Design the face of a benchtop power cabinet, which carries the operator's devices. Measure from the middle of the face, x to the right.

Requirements:
- It closes a steel U, 500 mm wide outside, whose lower outer corners have a 3 mm radius. It is welded to the U's edge and ends flush with the lid, 159 mm above the U's underside.
- All devices sit at mid-height:
  - x −171: a breaker's nose, 60 × 45 mm, held from behind; it must pass without touching.
  - x −80.5: a pressure display, body 30 × 30, bezel 33.5 square.
  - x 23: a power meter, body 80 × 42, bezel 85 × 47.
  - x 120.5: a potentiometer with an M9 bush.
  - x 189.5: a push button with an M16 neck.
- A lid support and two studs are welded to its back; the face must stay clean.
- Indoor use; 300 a year.

Everything here is an opening in a flat face that gets welded into steel, so the part is a plain 1.52 mm sheet of DC01, laser cut and powder coated after welding. It needs no bends: the U behind it gives the stiffness.

The sheet is 500 × 159 mm. Its two lower corners are rounded to 3.04 mm to follow the U's bends, so the weld can be ground flush.

The breaker's opening is 60.8 × 45.8 mm. That leaves 0.4 mm all round, because the breaker is located from behind and has no bezel to hide a wide gap. The display and meter openings are 30.4 × 30.4 and 80.4 × 42.4 mm, 0.2 mm clear on each side. Their bezels still cover the edges by 1.5 and 2.3 mm. The round holes are 9.3 and 16.3 mm, so the threaded necks pass and their nuts clamp on the sheet.

The model, in OpenSCAD:

```openscad
// Front panel.

$fn = 96;

WIDTH = 500;
HEIGHT = 159;
SHEET = 1.52;  // all sheet metal, and its inner bend radius
BREAKER_X = -171;
BREAKER_W = 60;
BREAKER_NOSE = 45;
SWITCH_X = -80.5;
SWITCH_BODY = 30;
METER_X = 23;
METER_BODY = [80, 42];
KNOB_X = 120.5;
POT_THREAD = [9, 0.75];
BUTTON_X = 189.5;
BUTTON_THREAD = [16, 1];

// Sheet outline, with its two lower corners rounded
module outline() {
    r = 2 * SHEET;
    hull() {
        translate([-WIDTH / 2, 0])
            square([WIDTH, HEIGHT / 2]);
        for (side = [-1, 1])
            translate([side * (WIDTH / 2 - r), -HEIGHT / 2 + r])
                circle(r);
    }
}

module face() {
    difference() {
        outline();
        for (cutout = [
            [BREAKER_X, [BREAKER_W + 0.4, BREAKER_NOSE + 0.4]],
            [SWITCH_X, [SWITCH_BODY, SWITCH_BODY]],
            [METER_X, METER_BODY]
        ])
            translate([cutout[0], 0])
                square(cutout[1] + [0.4, 0.4], center = true);
        for (hole = [[KNOB_X, POT_THREAD], [BUTTON_X, BUTTON_THREAD]])
            translate([hole[0], 0])
                circle(hole[1][0] / 2 + 0.15);
    }
}

linear_extrude(SHEET)
    face();
```
